Behind the working cams of a wooden automaton there is an empty layer that viewers can see into. Fill it with a plate on each of the two cam shafts, purely for show, in a freer shape than a geometric cam.

The shaft is 10 mm beech there, with one flat 4.2 mm from the axis that ends at a shoulder. The plate slides on from the front up to it. The shafts are 54 mm apart and turn in opposite directions at the same speed. The two plates are identical and start the same way up.

Measured from the shaft's axis, guide arms pass 37 mm above and a floor plate lies 35 mm below. No load beyond its own weight. Pressed on by hand, no glue, 10,000 a year.

Since nothing runs on its edge, the outline can be drawn freely, and a laser cuts a free curve in 3 mm plywood as readily as a circle. I use one closed smooth curve through 14 points: a broad lobe to the upper right, a dip beside it, and a flatter body on the other side.

The lobe reaches about 27 mm from the axis, which leaves 8 mm to the floor plate and more to the guide arms. Two lobes pointing at each other would all but touch across 54 mm. They never do: the shafts turn opposite ways from the same start, so when one lobe points at its neighbour, the neighbour's points elsewhere.

That timing depends on the key, so the bore has a flat to match the shaft's. Round the rest of the bore only narrow crush ribs are tight, and the plate can be pushed on by hand.

The model, in CadQuery:

```python
"""Lobe plate."""

import cadquery as cq

PLY = 3
BORE_PRESS, RELIEF = 0.1, 0.1  # a pressed bore is this much under its dowel across its crush ribs, and this much over it between them
RIBS = 4
RIB_W = 0.7
RIB_R = 2
BODY_D = 10
PLATE_KEY = {0: 4.2}
LOBE_PLATE = [(0, 11.5), (4, 17), (11.5, 22), (19, 18.5), (22, 10), (19, 1), (13, -6), (7, -14), (-2, -17), (-13, -12), (-18, 0),
              (-16, 10), (-10, 16), (-4.5, 14.5)]


def tight_bore(dowel, key, rib=RIB_W):
    """A bore that a thumb presses on: only its crush ribs are tight, and the key's flats fit size for size."""
    ribs = cq.Workplane("XY").polarArray(dowel / 2, 0, 360, RIBS).rect(dowel / 2, rib).extrude(PLY)
    core = cq.Workplane("XY").circle((dowel - BORE_PRESS) / 2).extrude(PLY)
    bore = cq.Workplane("XY").circle((dowel + RELIEF) / 2).extrude(PLY).cut(ribs).union(core)
    for way, flat in key.items():
        land = cq.Workplane("XY").center(flat + dowel / 2, 0).rect(dowel, 2 * dowel).extrude(PLY)
        crush = cq.Workplane("XY").center(flat + RIB_R - BORE_PRESS / 2, 0).circle(RIB_R).extrude(PLY)
        bore = bore.cut(land.union(crush).rotate((0, 0, 0), (0, 0, 1), way))
    return bore


plate = (
    cq.Workplane("XY")
    .spline(LOBE_PLATE, periodic=True, makeWire=True)
    .extrude(PLY)
    .cut(tight_bore(BODY_D, PLATE_KEY))
)

result = plate
```
